This door closes the way by which a microplate reader's carrier comes out. The carrier itself pushes it open. Sizes are in mm from the hinge axis and the door's middle.
- Housing recess: 136 wide, arched top 78.5 up (4 lower at the sides). Its back wall is 6.5 behind the axis, with a window 116 wide from 30.5 to 69.5 up. The housing's face is 7.5 in front of the axis, and 11 at the top.
- A 3 mm hinge pin sits in two blocks, 50.6 to 63 either side and 20 high.
- The carrier pushes with an estimated 2 N. Its underside is 34.5 up, with solid bars from 39.5 to 54 either side. Nothing may catch as it returns.
- A torsion spring of 0.8 wire shuts the door; its leg hooks in on the left, 16 up and 2.5 behind.
- An 8 x 4 magnet, 66.5 up in the middle, works a reed switch.
- Room light must stay out.
- 1,200 a year; wiped with 70% ethanol.

Opened by the carrier, the door needs a cam on its back as well as a face that matches the housing. Moulded PC-ABS gives both in one piece.

The skin is 3 mm thick, with a 1.2 mm gap at the sides and top. Rims at the sides and top, and a cross rib just below the window, frame the window and meet the recess's back wall. With the inside painted matt black, little light gets past.

Two upright ribs stand 49 mm either side of the middle, where they meet the carrier's solid bars and clear the hinge blocks. Each has a ramp and a round lobe of 6 mm radius, centred 61 mm above the axis. The nose runs up the ramp, and the lobes then ride under the bars. That holds the door at about 70°, with its top edge 2.5 mm below the carrier, so the returning carrier can't hook it.

The ribs and the side rims are bored 3.1 mm for the pin, and the left rib 1.2 mm for the spring's leg. The magnet has a cored boss.

The model, in build123d:

```python
"""Carrier door, drawn where it sits in the reader: z is up and the front looks toward -y.
The hinge axis lies at y = -224.5, z = 41.5, and the door's middle at x = 28."""

from functools import cache
from math import cos, radians, sin, tan
from build123d import *

UP = (0, 0, 1)
LEFT = (-1, 0, 0)
RIGHT = (1, 0, 0)
FRONT = (0, -1, 0)
BACK = (0, 1, 0)
CUT, COMMON = Mode.SUBTRACT, Mode.INTERSECT
WIDTH, DEPTH, HEIGHT, WALL = 391, 472, 328, 4
SEAM = 134
SKIRT = 32
BEVEL_X, BEVEL_Y, BOW, CROWN_R, NOSE_R, SKIRT_R = 12, 20, 4, 3000, 28, 4
DRAFT, UPPER_DRAFT, LOWER_DRAFT = 1, 1.5, (2.5, 3.5)
DOOR_X, DOOR_W, DOOR_TOP, DOOR_ARCH, DOOR_T, DOOR_GAP, DOOR_BOTTOM = 28, 136, 120, 4, 3, 1.2, 36
RECESS_Y = -218
PIVOT_Y = -224.5
PIVOT_Z = 41.5
RIB_X = 49
BAFFLE_Z = 66
LOBE_R, LOBE_AT, LOBE_RAMP = 6, (8.5, 61), 33  # from the hinge pin
DOOR_MAGNET = (DOOR_X, RECESS_Y - 1, 108)
MAGNET_D = 8
MAGNET_T = 4
COIL_R = 2.5
LEG = 16


def slope(degrees):
    return tan(radians(degrees))


def at(point, way=UP):
    return Location(Plane(point, z_dir=way))


def boss(points, way, d, height, taper=0, mode=Mode.ADD):
    with Locations(*[at(p, way) for p in points]):
        stand = (Align.CENTER, Align.CENTER, Align.MIN)
        Cone(d / 2, d / 2 - height * slope(taper), height, align=stand, mode=mode) if taper else Cylinder(d / 2, height, align=stand, mode=mode)


def drill(points, way, d, depth, taper=0):
    """Holes into a face that looks toward way."""
    boss(points, -Vector(way), d, depth, taper, CUT)


def hull_section(x, inset, bow, upper, lean=UPPER_DRAFT):
    lean, side = (lean, UPPER_DRAFT) if upper else (LOWER_DRAFT[0], -LOWER_DRAFT[1])
    tilt = radians(side) * ((x > 0) - (x < 0))
    half, rise = DEPTH / 2 - BOW + bow - inset[0], (HEIGHT - SEAM - inset[1] if upper else SKIRT - SEAM + inset[1])
    start, end = (-10 if upper else 10), half - abs(rise) * slope(lean)
    edge = rise - end**2 / (2 * CROWN_R) * upper
    left, right = (-(half - abs(edge) * slope(lean)), edge), (half - abs(edge) * slope(lean), edge)
    with BuildSketch(Plane((x, 0, SEAM), x_dir=BACK, z_dir=(cos(tilt), 0, sin(tilt)))) as section:
        with BuildLine():
            Polyline(left, (-half - 10 * slope(lean), start), (half + 10 * slope(lean), start), right)
            ThreePointArc(right, (0, rise), left) if upper else Line(right, left)
        make_face()
        if (radius := (NOSE_R if upper else SKIRT_R) - inset[1]) > 0:
            fillet(section.vertices().group_by(Axis.Y)[-1 if upper else 0], radius)
    return section.sketch.face()


@cache
def hull(t, upper=True, lean=UPPER_DRAFT):
    """The upper or lower housing's outer body, or what lies t inside it: bowed ends, an arched top and bevelled sides."""
    x_in, x_out, bevel = WIDTH / 2 - BEVEL_X - 0.57 * t, WIDTH / 2 - t, BEVEL_Y + 0.28 * t
    with BuildPart() as body:
        loft([hull_section(x, (t, t), bow, upper, lean) for x, bow in ((-x_in, 0), (0, BOW), (x_in, 0))])
        for side in (-1, 1) if t <= WALL else ():
            loft([hull_section(side * x_in, (t, t), 0, upper), hull_section(side * x_out, (bevel, bevel if upper else t), 0, upper)], ruled=True)
    return body.part


def door_well(inset, y=RECESS_Y, bottom=SKIRT - 4):
    """The carrier door's arched outline, inset, widening toward the front."""
    with BuildPart() as prism:
        for depth in (0, 40):
            half, top = DOOR_W / 2 - inset + (depth - 15) * slope(DRAFT), DOOR_TOP - inset + (depth - 15) * slope(DRAFT)
            with BuildSketch(Plane.XZ.offset(depth - y)) as outline:
                with BuildLine():
                    left, right = (DOOR_X - half + 1, top - DOOR_ARCH), (DOOR_X + half - 1, top - DOOR_ARCH)
                    low = bottom - depth * slope(DRAFT)
                    Polyline(left, (DOOR_X - half, low), (DOOR_X + half, low), right)
                    ThreePointArc(right, (DOOR_X, top), left)
                make_face()
                fillet(outline.vertices().group_by(Axis.Y)[-1], max(5 - inset, 1))
        loft(ruled=True)
    return prism.part


def door_lobe(x):
    """A ramp and a round crest on the door's rib. The crests ride under the carrier's side bars and keep the door's rim 2.5 below it."""
    (y, z), face, lean = LOBE_AT, RECESS_Y - PIVOT_Y, radians(17)
    with BuildPart() as lobe:
        with BuildSketch(Plane.YZ):
            with Locations((PIVOT_Y, PIVOT_Z)):
                Polygon((face, LOBE_RAMP), (y + LOBE_R * cos(lean), z - LOBE_R * sin(lean)), (y, z + LOBE_R), (face, z + LOBE_R + 0.2), align=None)
                with Locations(LOBE_AT):
                    Circle(LOBE_R)
        extrude(amount=WIDTH / 2, both=True)
        with BuildSketch(Plane((x, RECESS_Y, PIVOT_Z + z), x_dir=RIGHT, z_dir=BACK)):
            Rectangle(2, 2 * z)
        extrude(amount=2 * LOBE_R, taper=DRAFT / 2, mode=COMMON)
    return lobe.part


@cache
def make_carrier_door(drilled=True):
    """Its inside is painted matt black against light."""
    with BuildPart() as door:
        add(door_well(DOOR_GAP, bottom=DOOR_BOTTOM + 0.25) & hull(0, False))
        add(door_well(DOOR_GAP + 2.2, RECESS_Y + 1, SKIRT - 4).mirror(Plane.XZ.offset(-RECESS_Y + 14)) & hull(DOOR_T, False), mode=CUT)
        slides = [(x, DOOR_BOTTOM + 0.5, 2, DOOR_TOP - DOOR_BOTTOM - 5.2) for x in (-RIB_X, RIB_X)]
        for x, z, width, height in [*slides, (0, BAFFLE_Z, DOOR_W - 5, 2)]:  # two ribs for the carrier's nose, and one against light
            with BuildSketch(Plane.XZ.offset(-RECESS_Y), mode=Mode.PRIVATE) as rib:
                with Locations((DOOR_X + x, z)):
                    Rectangle(width, height, align=(Align.CENTER, Align.MIN))
            add(extrude(rib.sketch, 18, taper=-DRAFT / 2, mode=Mode.PRIVATE) & hull(1, False))
        add([door_lobe(DOOR_X + x) for x in (-RIB_X, RIB_X)])
        boss([DOOR_MAGNET], FRONT, MAGNET_D + 3, 14, -DRAFT / 2)  # seat of the interlock's magnet
        drill([DOOR_MAGNET], BACK, MAGNET_D + 0.1, MAGNET_T)
        drill([DOOR_MAGNET], BACK, MAGNET_D - 0.8, 12.5, DRAFT / 2)
        with BuildSketch(Plane.YZ):
            with Locations((PIVOT_Y, PIVOT_Z)):
                Polygon((1, -8), (8, -8), (8, 20), (6.5, 20), (5.6, 0), align=None)
        extrude(amount=WIDTH / 2, both=True, mode=CUT)
        if drilled:
            drill([(DOOR_X + DOOR_W / 2, PIVOT_Y, PIVOT_Z)], RIGHT, 3.1, DOOR_W)
            drill([(DOOR_X - DOOR_W / 2, PIVOT_Y + COIL_R, PIVOT_Z + LEG)], LEFT, 1.2, DOOR_W / 2)
    return door.part


result = make_carrier_door()
```
